A machine bed stands on steel legs of 180 mm square tube. Near the floor, neighbouring legs on each side need a lengthwise tie, which also carries cable equipment.

- The facing sides of two legs are 1750 mm apart.
- The tie's centre lies 130 mm above the floor. Its outer face is flush with the legs' outer faces, because cover panels hang just outside.
- On one side of the bed, a pipe leaves 80 mm of depth inward from that face.
- Brackets of 40 mm square section meet the outer face at the same height. They carry up to 25 kg, centred 160 mm outside the face, anywhere along the length.
- Dry, dusty workshop; no motion.
- 600 a year.

The load hangs outside the rail, so it twists as well as bends. A closed section suits that: I take 40 x 40 x 3 square tube in S235. It also gives the 40 mm brackets a face of their own height and uses half of the 80 mm depth.

With 25 kg at midspan and the ends taken as free, the moment is 250 x 1750 / 4 = 109 N m. That is about 24 MPa, and the sag is 1.4 mm. The twist of 250 N x 180 mm, taken from the tube's centre, adds only about 6 MPa of shear. A heavier tube would gain nothing that matters to a cable tray.

The legs' corners are rounded to 12 mm. The flush outer wall of a tube sawn square to 1750 mm would end 4 to 12 mm short of them, and both ends would stay open there. So I have the tube laser-cut: its outer wall runs on by 4 mm at each end, to 1758 mm in all, and the walls above and below follow the legs' corners. The rail goes in from outside and is welded to the legs all round. At the outer wall the weld fills a groove that widens from nothing at the inside to 8 mm at the face. One shape serves both sides of the bed, turned end for end. It has no holes, since the brackets are welded on too. It is painted with the bed.

The model, in FreeCAD:

```python
"""Lower rail. Drawn upright: Z runs along the tube's axis from one leg's face to the next; in the bed it lies level, with X outward."""

import FreeCAD as App
import Part
from FreeCAD import Vector


class Section:
    def __init__(self, w, h, wall):
        self.w, self.h, self.wall = w, h, wall


LEG_TUBE = Section(180, 180, 6)
LIGHT_TUBE = Section(40, 40, 3)
BED_L = 4040
LEG_Y = (LEG_TUBE.w / 2, BED_L / 2, BED_L - LEG_TUBE.w / 2)
BAY = LEG_Y[1] - LEG_Y[0] - LEG_TUBE.w  # clear between two legs
LIP = 4  # so far the outer wall runs on at each end, to meet the leg's rounded corner


def rounded_bar(w, h, r, length):
    """A bar along Z, centred on the axis, with its long edges rounded."""
    bar = Part.makeBox(w, h, length, Vector(-w / 2, -h / 2, 0))
    edges = [e for e in bar.Edges if e.BoundBox.ZLength > length / 2]
    return bar.makeFillet(r, edges)


def hollow(section, length):
    """A cold-formed hollow section, EN 10219."""
    outer = rounded_bar(section.w, section.h, 2 * section.wall, length)
    inner = rounded_bar(section.w - 2 * section.wall, section.h - 2 * section.wall, section.wall, length)
    return outer.cut(inner)


piece = hollow(LIGHT_TUBE, BAY + 2 * LIP).translated(Vector(0, 0, -LIP))

# the two legs, flush with the outer wall: they shape the ends
leg = rounded_bar(LEG_TUBE.w, LEG_TUBE.h, 2 * LEG_TUBE.wall, 2 * LIGHT_TUBE.h)
leg.translate(Vector(0, 0, -LIGHT_TUBE.h))
leg.rotate(Vector(0, 0, 0), Vector(1, 0, 0), 90)
legs = [
    leg.translated(Vector((LIGHT_TUBE.w - LEG_TUBE.w) / 2, 0, z))
    for z in (-LEG_TUBE.h / 2, BAY + LEG_TUBE.h / 2)
]

result = piece.cut(legs)
Part.show(result)
```
